Where a robot's column passes through its deck, an opening 226 mm square must be hidden by a cover in two halves, 200 halves a year. Taking the column's axis at the deck's surface as datum, two upright cheeks with their covers occupy 79 to 103.4 mm on each side and reach 77 mm ahead and behind. Between them a barrel of 154 mm diameter turns about a cross axis 106 mm up, so its lowest point is 29 mm above the deck. The deck has M3 threads 60 mm to each side, 126 mm ahead and behind. The halves must go on and off along the deck while the column stands, and they see only dust and knocks.

Sloping walls, slots and screw wells in one thin piece suit sintered PA12, which needs no mould at 200 a year. The cover is painted white.

The full plinth is 262 x 284 mm at the deck, so it overlaps the opening by 18 mm at the sides and 29 mm front and rear. It rises to 222 x 200 mm at 26 mm, which leaves about 3 mm under the turning barrel. The top is 2 mm thick. The sloping walls are 2 mm thick at the deck and thicken upward, to 3.3 mm at the sides and 3.8 mm front and rear.

One shape serves front and rear when turned round. Its slots for the cheeks are open toward the seam, so it slides in along the deck with 0.5 mm beside each cheek. The halves meet with a 0.6 mm gap.

Two screws hold each half. Their heads sit in wells in the slope, on 3 mm floors.

The part in CadQuery (millimetres):

```python
"""Foot cover."""

import cadquery as cq

CLEARANCE = {3: 3.4, 4: 4.5, 5: 5.5, 6: 6.6, 8: 9, 10: 11}
CAP_HEAD = {3: 5.5, 4: 7, 5: 8.5, 6: 10, 8: 13, 10: 16}  # ISO 4762
LID_WALL = 2
CHEEK_X = 79
CHEEK_T = 22
CHEEK_R = 77
COVER_WALL = 2.4
PLINTH = ((262, 284), (222, 200), 26)  # at the deck, at its top, height
PLINTH_SCREWS, PLINTH_LIP = (60, 126), 1
DECK_SEAM = 0.6  # gap between the two halves
SIDES = (-1, 1)


def plinth_body(inset):
    low, high, rise = PLINTH
    sections = [
        cq.Sketch()
        .rect(w - 2.6 * inset, l - 4 * inset)
        .vertices()
        .fillet(radius - inset)
        .reset()
        .moved(cq.Location(cq.Vector(0, 0, z)))
        for (w, l), z, radius in ((low, 0, 34), (low, PLINTH_LIP, 34), (high, rise - inset, 22))
    ]
    return cq.Workplane("XY").placeSketch(*sections).loft(ruled=True)


def plinth_screws(z, diameter, height):
    """Upright cylinders at the screw positions, standing on z."""
    return (
        cq.Workplane("XY", origin=(0, 0, z))
        .pushPoints([(side * PLINTH_SCREWS[0], PLINTH_SCREWS[1]) for side in SIDES])
        .circle(diameter / 2)
        .extrude(height)
    )


def make_foot_cover():
    """One half of the plinth round the pedestal; it slides on from the front or the rear."""
    (width, length), _, rise = PLINTH
    cavity = plinth_body(LID_WALL).cut(plinth_screws(0, 11, rise))
    other_half = (
        cq.Workplane("XY")
        .box(width + 2, length, 3 * rise, centered=(True, False, True))
        .translate((0, DECK_SEAM / 2 - length, 0))
    )
    cheeks = (
        cq.Workplane("XY")
        .pushPoints([(side * (CHEEK_X + (CHEEK_T + COVER_WALL) / 2), 0) for side in SIDES])
        .rect(CHEEK_T + COVER_WALL + 1, 2 * CHEEK_R + 2)
        .extrude(2 * rise)
    )
    return (
        plinth_body(0)
        .cut(cavity)
        .cut(other_half)
        .cut(cheeks)
        .cut(plinth_screws(3, CAP_HEAD[3] + 1, rise))
        .cut(plinth_screws(0, CLEARANCE[3], 3))
    )


result = make_foot_cover()
```
